We need the spinning floor and column of a toy's display. Zero is the floor's underside.

Pivot: a 5 mm steel ball, centred at -1.5 mm, turns on a fixed 5 mm pin that ends at -4 mm; the pin's hub reaches -12 mm. Drive: a floating nut, 26.8 mm across, drops onto a seat at +26 mm and drives clockwise from above through 16 ramp teeth, 1.2 mm high, from 9.8 to 13 mm radius. Its 18.1 mm stem hangs 8 mm below the seat, and a blade 14 mm wide reaches down to +5 mm. A lid, 42.6 mm across, closes the nut in at +32.7 mm with three 2.9 x 13 mm screws on a 17 mm radius.

A fixed cup, 41.4 mm across, hangs in the column down to +42 mm. Its 19.2 mm spigot goes on down to +36 mm and runs in the lid as the upper bearing. Outside go a sleeve (48.2 mm bore, narrowing to 46.9 mm over 61.5 mm) and a 0.5 mm mirror, 115.6 mm across. A fence surrounds the floor at 60.6 mm radius; four fixed ribs stand in its gaps and reach in to 60 mm. Slaps bring 350 N. 200,000 a year.

Everything is round about one axis, so a single ABS moulding from a two-plate mould can be the floor, column, clutch seat and pivot. That also keeps it balanced.

The disc is 118.2 mm across and 2 mm thick, 1.5 mm clear of the fence and 0.9 mm clear of the ribs. A low rim round its edge frames the mirror. The column tapers from 48 mm for draft and for the sleeve.

A partition at +26 mm carries the 16 teeth, with their steep faces set to take the clockwise drive. From it a well goes down to +3 mm, so the blade's point stays 2 mm clear. A slap runs down the well's wall to the steel ball, which is pressed into a round socket: 350 N on 19 mm² is 18 MPa.

Below the ball, a cup with 0.15 mm of play a side surrounds the pin and shares the side loads with the upper bearing in the lid, which the column's bore centres. Its flared mouth leads the pin in. Three 6 mm bosses carry the lid and leave 0.6 mm round the nut.

The part in FreeCAD (millimetres):

```python
"""Rotor."""

import FreeCAD as App
import Part
from FreeCAD import Vector
from math import radians, sqrt, tan

WALL = 2
TAPER = 0.6  # draft, degrees
DRAFT = tan(radians(TAPER))
PILOT_D = 2.3
BOSS_D = 6  # round a screw
PIN_D = 5
PIN_L = 20
PIN_IN = 12
PRESS = 0.08  # on the diameter of pin and ball
HUB_H = 36
COLUMN_R, COLUMN_H = 24, 64
DISC_R = 59.1
MIRROR_R = 57.8
SEAT_H, WELL_R, PIVOT_H, PIVOT_L = 26, 9.3, 1, 11.5  # clutch seat, spindle well and pivot cup in the rotor
NUT_T = 3
NUT_LIFT = 1.9
TEETH, TOOTH_H, TOOTH_L, TOOTH_AT, TOOTH_W = 16, 1.2, 2.4, 9.8, 3.2
THRUST_H = 0.6
LID_SCREWS = 3
LID_AT = 17
CHAMBER_H = TOOTH_H + NUT_T + NUT_LIFT + THRUST_H
PIN_Z = HUB_H - PIN_IN
THRUST_Z = PIN_Z + PIN_L + PIN_D / 2
ROTOR_Z = THRUST_Z + PIN_D / 2 - PIVOT_H


def drafted(d, length, way=-1):
    """A standing boss or hole that narrows (-1) or widens (1) by the draft."""
    return Part.makeCone(d / 2, d / 2 + way * length * DRAFT, length)


def circles(part, *corners):
    """The round edges of a part that lie nearest to corners (r, z) of its section."""
    edges = [e for e in part.Edges if not e.Degenerated and isinstance(e.Curve, Part.Circle)]
    return [min(edges, key=lambda e: abs(e.Curve.Radius - r) + abs(e.Curve.Center.z - z)) for r, z in corners]


def polar(shape, count, start=0):
    """Copies of a shape, evenly turned about the z axis."""
    return [shape.rotated(Vector(0, 0, 0), Vector(0, 0, 1), start + i * 360 / count) for i in range(count)]


def under_lid(shape, z):
    """A shape repeated at the lid's screws, standing on height z."""
    return polar(shape.translated(Vector(LID_AT, 0, z)), LID_SCREWS, 90)


def ramp_teeth(z):
    """A ring of ramps on height z, with their steep faces looking anticlockwise"""
    points = [(-TOOTH_L, 0), (0, 0), (0, TOOTH_H), (-0.7, TOOTH_H), (-TOOTH_L, 0)]
    outline = Part.makePolygon([Vector(TOOTH_AT, y, z + h) for y, h in points])
    tooth = Part.Face(outline).extrude(Vector(TOOTH_W, 0, 0))
    return polar(tooth, TEETH)


top, under = COLUMN_R - (COLUMN_H - WALL) * DRAFT, SEAT_H - WALL
grip, cup, centre, mouth = (PIN_D - PRESS) / 2, PIN_D / 2 + 0.15, THRUST_Z - ROTOR_Z, PIVOT_H - PIVOT_L
dome = Part.Arc(
    Vector(0, 0, centre + grip),
    Vector(grip * sqrt(0.5), 0, centre + grip * sqrt(0.5)),
    Vector(grip, 0, centre),
).toShape()
section = Part.makePolygon([Vector(r, 0, z) for r, z in [
    (grip, centre),
    (grip, centre - 2.3), (cup, centre - 2.6), (cup + 0.1, mouth + 1.2),  # the thrust ball's seat and the pivot cup
    (cup + 1.2, mouth), (cup + 1.9, mouth), (cup + WALL, PIVOT_H),  # its mouth leads the pin in
    (WELL_R + WALL - 0.3, PIVOT_H), (WELL_R + WALL, under), (COLUMN_R - WALL - 0.4, under), (COLUMN_R - WALL, 0),
    (DISC_R, 0), (DISC_R, WALL + 0.8), (MIRROR_R + 0.3, WALL + 0.8), (MIRROR_R + 0.3, WALL),  # disc with a rim round the mirror
    (COLUMN_R, WALL), (top, COLUMN_H), (top - 1.7, COLUMN_H), (top - WALL, SEAT_H),  # column
    (WELL_R, SEAT_H), (WELL_R - 0.3, PIVOT_H + WALL), (0, PIVOT_H + WALL),
    (0, centre + grip),
]])
rotor = Part.Face(Part.Wire([dome] + section.Edges)).revolve(Vector(0, 0, 0), Vector(0, 0, 1), 360)
rotor = rotor.makeFillet(0.6, circles(
    rotor, (cup + WALL, PIVOT_H), (WELL_R + WALL, under), (COLUMN_R - WALL, under), (top - WALL, SEAT_H), (WELL_R, PIVOT_H + WALL)
))

# clutch teeth and the lid's bosses
rotor = rotor.multiFuse(ramp_teeth(SEAT_H) + under_lid(drafted(BOSS_D, CHAMBER_H), SEAT_H))
rotor = rotor.cut(under_lid(drafted(PILOT_D - 0.1, WALL + CHAMBER_H, 1), under))

result = rotor
Part.show(result)
```
